Four of these hold the two axles of a small toy car under its deck, which makes 80,000 a year. Measured from the deck's top, straight above the axle, the deck is 2.5 mm thick with a closed opening of 12.9 x 2.4 mm, its long side along the car; the 2 mm steel axle turns 14.5 mm below the datum at up to 875 rpm, and the floor is at 32 mm. The axle pushes up with 13 N when a child leans on the car, and a 5 mm wheel boss, ending 1.75 mm outboard of the opening's mid-plane, can knock against the piece from the side.

The main load points upward, so the hanger goes in from below and stops on shoulders 18 mm wide under the deck. Leaning on the car then seats it more firmly. Entered from above, it would hang on friction alone.

It is laser-cut from 2.5 mm plywood, which leaves 0.5 mm to the wheel's boss. The 13 mm neck is 0.1 mm longer than the opening and grips. Above it a half-round head of 6.5 mm radius finds the opening easily.

The axle runs directly in a 2.25 mm hole. The pressure is only 13/(2 x 2.5) = 2.6 MPa, so a bush would add cost for nothing. A 9 mm eye leaves 3.4 mm of wood round the hole, and straight flanks run from it into the shoulders without a notch. Its lowest point is 13 mm above the floor.

CAD program (CadQuery, mm):

```python
"""Axle hanger, drawn lying flat: X runs along the car, Y up from the deck's top, Z through the plywood. DECK_Z and AXLE_Z count from the floor."""

from math import acos, atan, cos, hypot, sin
import cadquery as cq

PLY = 2.5  # basswood three-ply, as gauged for each batch (2.3 to 2.7): the width of the deck's opening follows it, its length and the axle's hole don't
WHEEL_D = 35
AXLE_Z = WHEEL_D / 2
AXLE_HOLE = 2.25  # running fit in plywood
HANGER_W = 13
HANGER_HEAD_H = 6.5
HANGER_SHOULDER = (2.5, 3)  # width, height
HANGER_EYE_D = 9
DECK_Z = 32  # its top


def leg(width):
    """What the hanger has under the deck: shoulders, and flanks that run tangent into an eye round the axle."""
    drop, edge, eye, knee = DECK_Z - AXLE_Z, width / 2, HANGER_EYE_D / 2, -PLY - HANGER_SHOULDER[1]
    lean = acos(eye / hypot(edge, drop + knee)) - atan((drop + knee) / edge)
    x, h = eye * cos(lean), -drop - eye * sin(lean)
    return (
        cq.Workplane("XY")
        .moveTo(-x, h)
        .threePointArc((0, -drop - eye), (x, h))
        .lineTo(edge, knee)
        .lineTo(edge, -PLY)
        .lineTo(-edge, -PLY)
        .lineTo(-edge, knee)
        .close()
        .extrude(PLY)
    )


edge = HANGER_W / 2
hanger = (
    cq.Workplane("XY")
    .moveTo(edge, 0)
    .threePointArc((0, HANGER_HEAD_H), (-edge, 0))
    .lineTo(-edge, -PLY)
    .lineTo(edge, -PLY)
    .close()
    .extrude(PLY)
    .union(leg(HANGER_W + 2 * HANGER_SHOULDER[0]))
    .moveTo(0, AXLE_Z - DECK_Z)
    .circle(AXLE_HOLE / 2)
    .cutThruAll()
)

result = hanger
```
